- Six of these in a chain slow a turbine from 660 rpm to about 0.5 rpm for a steering cam. All six places take one part.
- Two fixed steel shafts, 6.35 mm diameter, 28 mm apart; gears alternate between them.
- Datum for each gear: its shaft axis and its right-hand end. The next gear on the same shaft starts at 16 mm, the one it drives on the other shaft at 8 mm.
- The first is driven by a 13-tooth pinion: module 1, 20 degrees, profile shift +0.3.
- The last must turn the cam through a socket that slides over its left-hand end, up to 7.8 mm deep.
- Cam torque: 0.85 N m, or 1.3 N m with friction.
- Flooded, gritty water, no grease.
- 240,000 a year.

With 240,000 a year of one shape, a single multi-cavity tool in acetal pays off, so every stage must be equal.

The first mesh gives 2 × 28 − 13 = 43 teeth. If each gear also carries a 13-tooth pinion like the one that drives the first, six stages give (43/13)⁶ = 1,310, or 0.5 rpm.

The 43 teeth are 7.2 mm wide and the pinion beside them 8 mm, so each mesh has its full width at the 8 mm offset, except at one pinion tooth: the gate's groove takes 0.6 mm off its end and leaves 6.6 mm in mesh. The worst tooth load is 1.3 / 0.0215 = 60 N, which gives 60 / (6.6 × 1 × 0.3) = 30 MPa on that tooth, well under acetal's yield.

The last gear's pinion serves as the cam's spline, so no special end piece is needed.

The large gear is dished to a 2.4 mm web and rim. A small hub stands 0.6 mm proud as the thrust face, and the total of 15.8 mm leaves 0.2 mm to the next gear. The bore is 6.55 mm.

The part in build123d (millimetres):

```python
"""Reduction gear."""

import math
from build123d import *

DRAFT = 0.6
LEAN = math.tan(math.radians(DRAFT))
LAND = 6.5  # the length of a seat that is moulded without draft
LEAD_IN = 0.6
SEAT_DRAFT = 1
PRESSURE = math.radians(20)
BACKLASH = 0.08
SMALL_T, LARGE_T, STACK_SHIFT = 13, 43, 0.3
RUNNING_D = 6.55
GEAR_WEB = 2.4
STACK_L = 15.8
STACK_HUB = 0.6
STACK_FACE = 7.2
GATE_SINK, GATE_GROOVE_W = 0.6, 2.4


def corners(points):
    """A closed wire through points (Vector, radius); each corner with a radius is rounded."""
    ends = []
    for (before, _), (at, radius), (after, _) in zip(points[-1:] + points[:-1], points, points[1:] + points[:1]):
        a, b = (before - at).normalized(), (after - at).normalized()
        half = math.radians(a.get_angle(b)) / 2
        reach = radius / math.tan(half)
        ends.append((at + a * reach, at + (a + b).normalized() * radius * (1 / math.sin(half) - 1), at + b * reach) if radius else (at,))
    edges = []
    for end, following in zip(ends, ends[1:] + ends[:1]):
        if len(end) == 3:
            edges.append(Edge.make_three_point_arc(*end))
        edges.append(Edge.make_line(end[-1], following[0]))
    return Wire(edges)


def face(points):
    """A face on XY from points (u, v) or (u, v, corner radius)."""
    flat = Face(corners([(Vector(*p[:2]), p[2] if len(p) > 2 else 0) for p in points]))
    return flat if flat.normal_at().Z > 0 else -flat


def polar(radius, degrees, centre=(0, 0)):
    return centre[0] + radius * math.cos(math.radians(degrees)), centre[1] + radius * math.sin(math.radians(degrees))


def turned(profile, at=Plane.XY):
    """A solid of revolution about the plane's normal, from points (radius, height)."""
    return at * Solid.revolve(Plane.XZ * face(profile), 360, Axis.Z)


def core_pin(d, tip, root, at=Plane.XY, land=LAND, lead=0.4, angle=DRAFT):
    """A cored bore: a plain land at the pin's tip, then draft, and a lead-in at its mouth."""
    way = math.copysign(1, root - tip)
    land = min(land, abs(root - tip) - lead - 0.1)
    wide = d / 2 + (abs(root - tip) - land - lead) * math.tan(math.radians(angle))
    return turned([(0, tip), (d / 2, tip), *([(d / 2, tip + way * land)] if land else []), *([(wide, root - way * lead)] if lead else []), (wide + lead, root), (0, root)], at)


def plain_bore(d, z0, z1, lead=LEAD_IN):
    """A running bore along z, cored by two pins that butt in its middle, with a lead-in at each end."""
    return Part() + [core_pin(d, (z0 + z1) / 2, mouth, lead=lead, angle=SEAT_DRAFT) for mouth in (z0, z1)]


def tooth_outline(teeth, shift, tip, root, thin, module=1, rounded=0.0):
    """Involute teeth, one of them on +u; thin is taken off their thickness, and the lowest part of each gap is rounded."""
    base, foot = module * teeth / 2 * math.cos(PRESSURE), root + rounded
    involute = lambda a: math.tan(a) - a
    half = lambda r: math.degrees((math.pi / 2 + 2 * shift * math.tan(PRESSURE) - thin / module) / teeth + involute(PRESSURE) - involute(math.acos(min(base / r, 1))))
    middle, edges = (tip + max(foot, base)) / 2, []
    for k in range(teeth):
        at = lambda r, side, step=0: polar(r, (k + step) * 360 / teeth + side * half(r))
        flank = lambda a, b, side: Edge.make_line(at(a, side), at(b, side)) if teeth > 100 else Edge.make_three_point_arc(at(a, side), at(middle, side), at(b, side))
        gap = Edge.make_three_point_arc(at(foot, 1), at(root, 0, 0.5), at(foot, -1, 1)) if rounded else Edge.make_line(at(root, 1), at(root, -1, 1))
        edges += [flank(foot, tip, -1), Edge.make_line(at(tip, -1), at(tip, 1)), flank(tip, foot, 1), gap]
    return Wire(edges)


def teeth_of(teeth, shift, z0, z1, tip=None, root=None, grow=0.0, angle=DRAFT, blunt=0.0, bevel=0.0, module=1, rounded=0.28):
    """A toothed solid along z, full size at z0 and drafted toward z1. grow offsets it all round; blunt lowers the tips further at z1; bevel leads that end into mesh."""
    tip, root = tip or module * (teeth / 2 + shift + 1), root or module * (teeth / 2 + shift - 1.3)
    ring = lambda z, by, less: Pos(0, 0, z) * tooth_outline(teeth, shift, tip + by - less, root + by, BACKLASH - 2.15 * by, module, rounded * module)
    if not (blunt or bevel):
        prism = Solid.extrude(Face(ring(z0, grow, 0)), (0, 0, z1 - z0))
        return prism.draft(prism.faces().sort_by(Axis.Z)[1:-1], Plane((0, 0, z0), z_dir=(0, 0, z1 - z0)), angle) if angle else prism
    last = z1 - math.copysign(bevel, z1 - z0)
    slim = grow - abs(last - z0) * math.tan(math.radians(angle))
    return Solid.make_loft([ring(z0, grow, 0), ring(last, slim, blunt), *([ring(z1, slim - 0.15, blunt + bevel / 2)] if bevel else [])], ruled=True)


def gate_groove(z):
    """A groove across a thrust face at that height: the gate's stub lies sunk in it, and it lets water in."""
    return Solid.make_box(9, GATE_GROOVE_W, 2 * GATE_SINK, Plane((0, -GATE_GROOVE_W / 2, z - GATE_SINK)))


def dished(outer, inner, face_z, floor_z):
    """The ring-shaped pocket between a gear's rim and its hub."""
    lean = abs(face_z - floor_z) * LEAN * 1.5
    return turned([(inner, face_z), (outer, face_z), (outer - lean, floor_z, 0.6), (inner + lean, floor_z, 0.6)])


with BuildPart() as gear:
    add(teeth_of(LARGE_T, -STACK_SHIFT, STACK_HUB, STACK_HUB + STACK_FACE, angle=0))
    add(dished(LARGE_T / 2 - 4, 5.6, STACK_HUB, STACK_HUB + STACK_FACE - GEAR_WEB), mode=Mode.SUBTRACT)
    add(teeth_of(SMALL_T, STACK_SHIFT, STACK_HUB + STACK_FACE, STACK_L, angle=0))
    with BuildSketch():
        Circle(5.5)
    extrude(amount=STACK_HUB)
    add([plain_bore(RUNNING_D, 0, STACK_L), gate_groove(STACK_L)], mode=Mode.SUBTRACT)

result = gear.part
```
